- Job: ties the outer arm of a flat bumper plate to the side of a truck's body, so that the arm can't be trodden down.
- Below: the bumper plate's top face, the datum for heights.
- Inboard: the body's vertical side, a 6 mm steel skirt that starts 12 mm above the plate. The body's base plate fills those 12 mm, flush with the skirt's outer face. The skirt has three M6 threads in a row, 35 mm apart and 25 mm above the plate.
- In front: another body plate ends 20 mm ahead of the first thread.
- Load: 4.4 kN downwards when a person stands on the bumper's rim.
- The bumper comes off for repair after collisions, with the tab on it.
- Wet mopping and dust.
- 300 a year.

Because the bumper comes off with its tab, the tab is welded to the plate and screwed to the body. The weld runs along the tab's outer side only, as a bead inboard would foul the base plate's edge. The tab is a flat strip of S235, 6 mm thick, laser-cut with its holes.

The length is 108 mm. It starts 18 mm ahead of the first hole, which leaves a 2 mm gap to the body plate in front, and ends 20 mm behind the last. The height of 38 mm leaves 13 mm above the hole centres.

Three M6 screws share 4.4 kN, so each takes about 1.5 kN and bears on the 6 mm plate with 1,470 / (6 × 6) = 41 MPa. The holes are 8 mm, which takes up 1 mm each way when the bumper is offered up from below. Welding can easily shift the tab by that much, and the usual 6.6 mm holes would take up only 0.3 mm. Washers of 18 mm under the heads span the wide holes. The screws are 16 mm long, as washer, tab and skirt add up to 13.6 mm. Should the screws' grip slip under the load, the tab sinks by 2 mm at most before they bear. The upper corners are rounded to 8 mm. The strip is symmetrical through its thickness, so it fits either side.

The model, in CadQuery:

```python
"""Bumper tab, drawn lying flat: x runs toward the truck's rear, y is the height, with the bumper plate's top face at y = 60, and z is the thickness."""

import cadquery as cq

FLOOR = 60  # the bumper plate's top face, above the ground
SIDE_TAIL = 1210  # where the body plate in front of the tab ends
TAB_L, TAB_H, TAB_T, TAB_SCREW_X, TAB_SCREW_Z = 110, 38, 6, (1230, 1265, 1300), 85
TAB_HOLE = 8  # wide for M6, as welding can shift the tab by 1

tab = (
    cq.Workplane("XY", origin=(SIDE_TAIL + 2, FLOOR, 0))
    .box(TAB_L - 2, TAB_H, TAB_T, centered=False)
    .edges("|Z and >Y")
    .fillet(8)
)
holes = (
    cq.Workplane("XY")
    .pushPoints([(x, TAB_SCREW_Z) for x in TAB_SCREW_X])
    .circle(TAB_HOLE / 2)
    .extrude(TAB_T)
)

result = tab.cut(holes)
```
